A robot's cable harness needs a fixed point beside the elbow. Design the bracket that carries its clamp.

The elbow housing has two flat bosses, about 24 mm across, with M8 threads one 72 mm above the other. From the lower thread, the clamp's centre lies 152 mm to the rear and 69 mm up, in the plane of the boss faces. The harness passes it leaning 27° forward of upright. The clamp's strap is 136 by 44 mm and needs four M5 threads, at ±59 mm across the harness and ±11 mm along it.

Allow 200 N in any direction: the whole 8 kg harness at about 2.5 g. The forearm swings all day among weld spatter. Build rate: 800 arms a year, one bracket each.

Bosses and clamp share one plane, so a flat plate does the job without a bend. It is laser-cut from S355, tapped and powder-coated.

The thickness is 6 mm, which lets the M5 screws engage by their own diameter and saves loose nuts behind the clamp. The clamp's threads are turned 27°, so the harness goes through straight.

A window of 58 by 80 mm lies between clamp and bosses. The plate is weakest there, with two strips 20 mm wide. 200 N square to the plate, 128 mm away, bends them at 25,600 / 240 = 107 MPa, under a third of the steel's yield. The rear end widens to support the strap for nearly its full length: only its topmost corner overhangs the edge, by 2.6 mm, and all four threads lie well inside. The plate's corners are rounded. A lobe also rises above the upper boss.

CAD program (CadQuery, mm):

```python
"""Elbow bracket. Its back lies on the boss faces at z = 0, with x forward and y up; the lower boss's thread is at (164, -42)."""

import cadquery as cq

CLEARANCE = {3: 3.4, 4: 4.5, 5: 5.5, 6: 6.6, 8: 9, 10: 11, 12: 13.5, 16: 17.5}
CLAMP_PLATE = (138, 102, 6)
SADDLE_BOLTS = (118, 22, 5)  # spacing along and across, thread
BRACKET_BOLTS = [(164, -42), (164, 30)]
ELBOW_CLAMP = (12, 27, -27)  # x, y, turn
# corners (x, y, radius)
BRACKET = [(178, -60, 6), (178, 84, 4), (212, 84, 4), (212, 108, 4), (140, 124, 6), (140, 60, 6), (98, 60, 8), (-14, 112, 6), (-64, 32, 6), (62, -32, 8), (78, -60, 6)]
BRACKET_WINDOW = (88, 146, -40, 40, 10)

thickness = CLAMP_PLATE[2]

bracket = cq.Workplane("XY").polyline([(x, y) for x, y, r in BRACKET]).close().extrude(thickness)
for x, y, r in BRACKET:
    bracket = bracket.edges(cq.selectors.NearestToPointSelector((x, y, thickness / 2))).fillet(r)

x0, x1, y0, y1, r = BRACKET_WINDOW
window = (
    cq.Workplane("XY")
    .center((x0 + x1) / 2, (y0 + y1) / 2)
    .rect(x1 - x0, y1 - y0)
    .extrude(thickness)
    .edges("|Z")
    .fillet(r)
)

bolt_holes = cq.Workplane("XY").pushPoints(BRACKET_BOLTS).circle(CLEARANCE[8] / 2).extrude(thickness)

clamp_x, clamp_y, turn = ELBOW_CLAMP
along, across, thread = SADDLE_BOLTS
bracket_taps = (
    cq.Workplane("XY", origin=(clamp_x, clamp_y, 0))
    .transformed(rotate=(0, 0, turn))
    .rarray(along, across, 2, 2)
    .circle(thread / 2)
    .extrude(thickness)
)

result = bracket.cut(window).cut(bolt_holes).cut(bracket_taps)
```
